If someone turns a drone's camera by hand, this part must let the drive slip before its plastic gearbox breaks. It sits on the gear motor's acetal output shaft, 2 mm across with a flat 0.7 mm from the axis over the last 1.8 mm. Round the shaft, the nylon pinion has a cup of 4.1 mm radius and 1.85 mm depth. Twelve V-notches in its wall are 0.25 mm deep, with one flank at 45° and the other, anticlockwise of it as seen from the shaft's end, at 20°. The motor delivers up to 11.5 mN·m here, which must pass without slip; either way round, slip should start at about 15 mN·m. It works dry and unlubricated. One goes in each drone, 100,000 a year.

Acetal suits a spring that clicks many times, and one moulding can hold hub, arms and teeth. Three arms balance the side forces on the shaft, and twelve notches let all three drop in together.

Each arm is a curved strip 0.8 mm thick and 1.8 mm wide, on a short spoke. A notch lifts its tooth by about 0.28 mm, including 0.03 mm of preload. Taken as a straight strip 4.1 mm long, that strains it by 1.5 x 0.8 x 0.28 / 4.1² = 2%. The spokes' corners at hub and arms have a radius of 0.3 mm, as repeated bending would start cracks in sharp ones. The radius at the arm leaves 3.6 mm of the strip to bend freely. Were the rest rigid, the strain would be 1.5 x 0.8 x 0.28 / 3.6² = 2.6%, and the arm about half as stiff again, which would raise the slip torque.

A push from an arm's free tip spreads the arm into the notch and makes it grip harder. The arms therefore point so that this push comes on the cup's shallow 20° flank, which evens out the two directions. The slip torque is still to be tested.

The D bore is 1.96 mm across, with its flat 0.68 mm from the axis. That is 0.04 mm under the shaft's size, for a press fit to the end of the flat. An interference of 0.08 mm would be too tight. Taken as a plain ring 3.7 mm across on a round shaft, both of acetal at 2,700 MPa, the hub would then be stressed to 0.08 / 2 x 2,700 x 1.83 / 2.83 = 70 MPa, where 1.83 is (3.7² + 2²) / (3.7² - 2²). Acetal yields at about 65 MPa. With 0.04 mm the stress is half as high, 35 MPa, and the grip need only keep the spring from sliding off, as the flat carries the torque.

CAD program (OpenSCAD, mm):

```openscad
// Clutch spring. Three curved arms, each with a tooth that a notch of the pinion lifts by NOTCH_DEPTH.
// X is the shaft's axis. The shaft's flat starts at x = 11, and the shaft ends at x = 12.8.

$fn = 96;

DRIVE_SHAFT_D = 2;
DRIVE_SHAFT_FLAT = 0.7;
CLUTCH_X = 11;
CLUTCH_W = 1.8;
CLUTCH_R = 4.1;
CLUTCH_ARMS = 3;
ARM_T = 0.8;
ARM_ANGLE = 72;
NOTCH_DEPTH = 0.25;
TOOTH_FLANKS = [45, 30];
SPOKE_R = 0.3;  // in the spokes' corners at hub and arms

outer = CLUTCH_R - 0.25;
bore_d = DRIVE_SHAFT_D - 0.04;

function polar(r, angle) = [r * cos(angle), r * sin(angle)];

module around() {
    for (k = [0 : CLUTCH_ARMS - 1])
        rotate(360 * k / CLUTCH_ARMS) children();
}

// A round with a flat toward +x.
module d_shape(d, flat) {
    intersection() {
        circle(d = d);
        translate([flat - 2 * d, -d]) square(2 * d);
    }
}

// The chamfer at the mouth of a bore, at z = 0.
module lead_in(d, deep = 0.3) {
    translate([0, 0, -0.1])
        cylinder(h = d / 2 + deep - 0.1, r1 = d / 2 + deep + 0.1, r2 = 0.2);
}

// A V on a short foot that points outward.
module notch(tip, flanks) {
    high = NOTCH_DEPTH + 0.3;
    foot = tip - 0.9;
    behind = high / tan(flanks[0]);
    ahead = high / tan(flanks[1]);
    polygon([[tip, 0], [tip - high, ahead], [foot, ahead], [foot, -behind], [tip - high, -behind]]);
}

module arms() {
    difference() {
        intersection() {
            circle(outer);
            around()
                polygon([[0, 0], for (a = [-ARM_ANGLE - 5, -ARM_ANGLE / 2, 16]) polar(6, a)]);
        }
        circle(outer - ARM_T);
    }
}

module spokes() {
    around()
        rotate(-ARM_ANGLE - 3)
            translate([outer - 1.15, 0]) square([2.2, 0.9], center = true);
}

module profile() {
    arms();
    spokes();
    around() notch(CLUTCH_R + NOTCH_DEPTH + 0.03, TOOTH_FLANKS);

    // two rounded corners at the hub and one at the arm for each spoke
    offset(r = -SPOKE_R) offset(delta = SPOKE_R)
        intersection() {
            union() {
                arms();
                spokes();
                circle(DRIVE_SHAFT_D / 2 + 0.85);
            }
            circle(outer - ARM_T / 2);
        }
}

translate([CLUTCH_X, 0, 0]) rotate([90, 0, 90])
    difference() {
        linear_extrude(CLUTCH_W)
            difference() {
                profile();
                d_shape(bore_d, DRIVE_SHAFT_FLAT - 0.02);  // pressed on a 2 mm D shaft, to the end of its flat
            }
        lead_in(bore_d, 0.15);
    }
```
